The sampling probe of a blood analyzer slides through a wash block, where an O-ring seals it. The O-ring sits in a pocket in the block's top, and this part closes the pocket.

- The block's top is 26 mm across, with a central recess 8 mm wide and 1.5 mm deep. The O-ring (1.6 mm bore, 1 mm cord) lies directly under the recess floor.
- The probe is 1.6 mm thick, with a tip tapered to 0.9 mm. It is fitted from above, by hand, without seeing the hole.
- Two fixed sleeves, 3.5 mm across and 18 mm apart, pass through block and cap. Both must float on them by 0.5 mm to each side. The sleeves end 3.1 mm above the block's top, and a screw holds a 6 mm washer on each, which keeps the cap from lifting off.
- Seal drag can push it upward with at most 15 N.
- It meets salt water, detergent and disinfectant.
- Yearly need: 1,000.

The cap has three jobs at its centre: keep the O-ring in, stay true to it, and lead the probe in.

A 7.95 mm spigot fills the recess, centres the cap and covers the O-ring. The bore is 1.7 mm, so only 0.05 mm is open around the probe and the ring can't follow it out. Above the bore a funnel opens to 5 mm, so a 0.9 mm tip finds its way from 2 mm off centre.

The two side holes are 4.5 mm, which gives the 0.5 mm of float round the sleeves.

The disc matches the block at 26 mm and is 3 mm thick, which leaves 0.1 mm under the washers, so they hold it down without clamping it. With 15 N in the middle of an 18 mm span it bends at about 2 MPa.

PPSU stands up to detergent and disinfectant without crazing. At 1,000 a year it is turned in two chuckings, and the side holes are drilled in a jig.

The model, in CadQuery:

```python
"""Wash cap. Its spigot centres it on the seal, and its funnel leads the probe in."""

import cadquery as cq

WASH_HEAD = (26, 6)
WASH_CAP = 3
WASH_SCREW = 9
WASH_PLAY = 1
WASH_SLEEVE = (3.5, 2.6)
WASH_PILOT, WASH_WAY = (8, 1.5), 1.7  # the cap's spigot, and its bore for the probe

WASH_POINTS = [(-WASH_SCREW, 0), (WASH_SCREW, 0)]
WASH_HOLE = WASH_SLEEVE[0] + WASH_PLAY
WASH_SPIGOT_R, WASH_FUNNEL = WASH_PILOT[0] / 2 - 0.025, 5
WASH_CAP_SHAPE = [
    (0, -WASH_PILOT[1]),
    (WASH_SPIGOT_R - 0.3, -WASH_PILOT[1]),
    (WASH_SPIGOT_R, 0.3 - WASH_PILOT[1]),
    (WASH_SPIGOT_R, 0),
    (WASH_HEAD[0] / 2, 0),
    (WASH_HEAD[0] / 2, WASH_CAP),
    (0, WASH_CAP),
]

cap = (
    cq.Workplane("XZ")
    .polyline(WASH_CAP_SHAPE)
    .close()
    .revolve(360, (0, 0), (0, 1))
    .faces(">Z")
    .workplane(origin=(0, 0, WASH_CAP))
    .cskHole(WASH_WAY, WASH_FUNNEL, 90)
    .pushPoints(WASH_POINTS)
    .hole(WASH_HOLE)
)

result = cap
```
